- Drives a gripper's jaws through a central rod, and takes the push of a closing spring.
- Datum: the piston's lowest face in its upper position, on the cylinder axis, Z up.
- Cylinder: 28 mm bore, floor at Z -6, cap face at Z 5.5. Both are stops.
- Cap cavity above: 25.5 across, roof at Z 26.5.
- Rod: 9.94 mm, ground, end face at Z 21.5, last 1.5 mm coned to 9.1; M5 thread in the end. The rod alone guides the piston.
- Spring round the rod: 19.5 outside, 15.1 inside, from the floor to Z 20.5; 100 to 150 N.
- A 14.5 mm boss on the floor reaches Z 2.
- Seal: four-lobed ring, 1.78 mm section. Air to 6.5 bar on either side must not pass the rod joint.
- 1,500 a year.

The spring seat lies 20.5 mm above the lowest face, but there is height for only a 5.5 mm brim at full diameter. So the piston becomes a hat: a brim with the seal, and a 23.5 mm crown that holds the spring. It is turned from 7075 bar, light to move, and hard anodised.

The brim is 27.7 mm across. That is 0.15 mm a side short of the bore, because the rod guides and only the seal may touch. The groove is 25 mm at its base, which squeezes the ring by 16 percent.

The hat's wall is 1.25 mm. With 6.5 bar inside it, the hoop stress is 0.65 x 10.5 / 1.25 = 5.5 MPa.

A 12.5 mm socket inside the spring takes the rod's end in a 10 mm bore, 7 mm deep. One countersunk M5 screw holds it, and a small O-ring seat under the screw hole shuts off the air.

CAD program (build123d, mm):

```python
"""Piston."""

from build123d import *

STROKE = 6  # of the piston and of each jaw
EDGE = 0.3  # edge breaks and lead-ins
CLEAR = 0.3  # between milled faces that pass each other
SEAT_Z = 31.5  # cap face; it and FLOOR_Z count from the housing's underside, 26 below the piston's lowest face in its upper position
BORE_D, FLOOR_Z, ROD_D = 28, 20, 10  # cylinder and rod guide, both H7
RING_SEAT_DEPTH = 0.8
PISTON_D, PISTON_H, BRIM_H = BORE_D - CLEAR, 26, SEAT_Z - FLOOR_Z - STROKE  # the rod guides it, and only its seal touches the bore
HAT_D, HAT_BORE, HAT_DEPTH = 23.5, 21, 20.5
SOCKET_D, SOCKET_L, SPRING_SEAT_D = 12.5, 6, 20.5  # a socket inside the spring takes the rod's end in 10 H7, over 5.2 of its ground length
PISTON_GROOVE_D, PISTON_GROOVE_W, PISTON_LAND = 25, 2.2, 1.7  # for the X-ring AS568-021, squeezed 16%
PILOT_DEPTH, PISTON_HOLE_D, PISTON_SINK_D = 1, 5.5, 11.2
SCREW_SEAL_D = 7.5  # seat of the O-ring 5.5 x 1 that shuts the screw hole, squeezed 20% by the rod's end
UP, DOWN = (Align.CENTER, Align.CENTER, Align.MIN), (Align.CENTER, Align.CENTER, Align.MAX)


def underneath(points, z):
    return [Location((x, y, z), (180, 0, 0)) for x, y in points]


def turned(*outline):
    """A solid of revolution about Z, from (diameter, z) corners."""
    with BuildPart() as solid:
        with BuildSketch(Plane.XZ):
            Polygon(*[(d / 2, z) for d, z in outline], align=None)
        revolve(axis=Axis.Z)
    return solid.part


def seat(d, depth, lead=EDGE):
    """Cuts a flat-bottomed seat with a lead-in at the current locations."""
    add(turned((0, 0), (d + 2 * lead, 0), (d, -lead), (d, -depth), (0, -depth)), mode=Mode.SUBTRACT)


with BuildPart() as piston:
    Cylinder(PISTON_D / 2, BRIM_H, align=UP)
    chamfer(piston.edges().filter_by(GeomType.CIRCLE), EDGE)
    Cylinder(HAT_D / 2, PISTON_H, align=UP)
    chamfer(piston.edges().group_by(Axis.Z)[-1], EDGE)
    with BuildSketch(Plane.XY.offset(PISTON_LAND)):
        Circle(BORE_D / 2)
        Circle(PISTON_GROOVE_D / 2, mode=Mode.SUBTRACT)
    extrude(amount=PISTON_GROOVE_W, mode=Mode.SUBTRACT)
    with Locations(underneath([(0, 0)], 0)):
        seat(HAT_BORE, HAT_DEPTH - SOCKET_L)
    with BuildSketch(Plane.XY.offset(HAT_DEPTH)):
        Circle(SPRING_SEAT_D / 2)
        Circle(SOCKET_D / 2, mode=Mode.SUBTRACT)
    extrude(amount=-SOCKET_L, mode=Mode.SUBTRACT)
    with Locations(underneath([(0, 0)], HAT_DEPTH - SOCKET_L)):
        seat(ROD_D, SOCKET_L + PILOT_DEPTH)
        Cylinder(SCREW_SEAL_D / 2, SOCKET_L + PILOT_DEPTH + RING_SEAT_DEPTH, align=DOWN, mode=Mode.SUBTRACT)
    with Locations((0, 0, PISTON_H)):
        CounterSinkHole(PISTON_HOLE_D / 2, PISTON_SINK_D / 2, counter_sink_angle=90)

result = piston.part
```
